An endless belt drives and carries one side of a pool robot over tile, liner and concrete. It runs round two toothed wheels with axes 371.7 mm apart: 40 teeth on a rim of 69.5 mm radius and 20 teeth on one of 34 mm, each tooth 3.8 mm thick and the rims 30 mm wide, with gaps 8.2 and 6.4 mm deep. Nothing adjusts the distance between the axes. Inside the loop stand a side plate, 4 mm from the rims toward the body, and a cover, 1.5 mm from them on the outer side; they reach to 2.5 and 1.5 mm from the band, and so keep its teeth on the rims. The ground should lie 5 to 7 mm outside the rims, and the belt has 44 mm of width beside the body. A jam puts 9.9 N·m on the larger wheel; the water is chlorinated, with sand in it. The yearly need is 40,000.

With no tensioner, the belt has to keep its own tension. I mould it as a closed loop in TPU, 5.6 mm shorter than its 1,081 mm path, and stretch it on by 0.5%. The TPU has to be a polyether grade, for water breaks the polyester grades down. A closed loop also has no joint to fail.

The jam pulls 9.9 / 0.071 = 139 N. Over a band of 42 × 3 mm that is 1.1 MPa, so the band can stay thin enough to bend round the small wheel.

The inside carries 97 teeth, 6 mm high and 30 mm wide. They narrow from about 5 mm at the band to 3.4 mm at the tip, which fits the gaps of both wheels. Outside stand 49 cleats, 2.5 mm high and 22 mm apart; with the band they put the ground 5.5 mm outside the rims. The cleats run out 4 mm before the outer edge.

CAD program (CadQuery, mm):

```python
"""Track. An endless toothed belt with cleats that run out before its outer edge, as moulded; x runs from the front wheel to the rear."""

import math
import cadquery as cq

FRONT_AXIS = (0, 75)
REAR_AXIS = (370, 39.5)
SPAN = math.dist(FRONT_AXIS, REAR_AXIS)
TILT = math.degrees(math.atan2(FRONT_AXIS[1] - REAR_AXIS[1], REAR_AXIS[0]))
TRACK_IN, TRACK_WIDE, BAND, CLEAT, CLEATS, CLEAT_WIDE = 175, 42, 3, 2.5, 49, 38
STRETCH = 5.6  # the loop is moulded this much shorter than its path round the wheels
TRACK_TEETH = 97
TRACK_TOOTH = 6
WHEEL_IN = 177
WHEEL_WIDE = 30


def polar(radius, degrees, centre=(0, 0)):
    return centre[0] + radius * math.cos(math.radians(degrees)), centre[1] + radius * math.sin(math.radians(degrees))


def mirrored(half):
    """A whole outline from the corners of its half at positive x."""
    return half + [(-c[0], *c[1:]) for c in half[::-1]]


def teardrop(inset, short=0):
    """The outline round both wheels, inset from the cleats and short at each end, with x along the line between them."""
    lean = 90 - TILT
    front = [polar(FRONT_AXIS[1] - inset, a, (short, 0)) for a in (lean, 180, -lean)]
    rear = [polar(REAR_AXIS[1] - inset, a, (SPAN - short, 0)) for a in (-lean, 0, lean)]
    return (
        cq.Workplane("XY")
        .moveTo(*front[0])
        .threePointArc(front[1], front[2])
        .lineTo(*rear[0])
        .threePointArc(rear[1], rear[2])
        .close()
    )


def round_track(count):
    """Evenly spaced places on the track's pitch line; y points out of the loop."""
    inset, short, lean = CLEAT + BAND / 2, STRETCH / 4, 90 - TILT
    front, rear = FRONT_AXIS[1] - inset, REAR_AXIS[1] - inset
    start, end = polar(front, lean, (short, 0)), polar(rear, lean, (SPAN - short, 0))
    slope = math.degrees(math.atan2(end[1] - start[1], end[0] - start[0]))
    bend, run = front * math.radians(180 - lean), math.dist(start, end)
    half = bend + run + rear * math.radians(lean)  # from the nose to the tail, along one side

    places = []
    for k in range(count):
        along = 2 * half * k / count
        side = 1 if along <= half else -1
        along = min(along, 2 * half - along)
        if along < bend:
            out = 180 - math.degrees(along / front)
            x, y = polar(front, out, (short, 0))
        elif along < bend + run:
            out = slope + 90
            x, y = polar(along - bend, slope, start)
        else:
            out = math.degrees((half - along) / rear)
            x, y = polar(rear, out, (SPAN - short, 0))
        places.append(cq.Location((x, side * y, 0), (0, 0, 1), side * out - 90))
    return places


band = (
    teardrop(CLEAT, STRETCH / 4)
    .extrude(TRACK_WIDE)
    .cut(teardrop(CLEAT + BAND, STRETCH / 4).extrude(TRACK_WIDE))
)

sections = [
    cq.Wire.makePolygon(
        [cq.Vector(x, y, z) for x, y in mirrored([(4.5, 0.5), (1.5 + (CLEAT - high), BAND / 2 + high)])],
        close=True,
    )
    for z, high in ((0, CLEAT), (CLEAT_WIDE - 4, CLEAT), (CLEAT_WIDE, 0.2))
]
cleat = cq.Solid.makeLoft(sections, True)

tooth = (
    cq.Workplane("XY", origin=(0, 0, WHEEL_IN - TRACK_IN))
    .polyline([(-2.7, -0.5), (-1.7, -BAND / 2 - TRACK_TOOTH), (1.7, -BAND / 2 - TRACK_TOOTH), (2.7, -0.5)])
    .close()
    .extrude(WHEEL_WIDE)
    .val()
)

track = (
    band
    .union(cq.Compound.makeCompound([cleat.moved(spot) for spot in round_track(CLEATS)]))
    .union(cq.Compound.makeCompound([tooth.moved(spot) for spot in round_track(TRACK_TEETH)]))
)

result = track
```
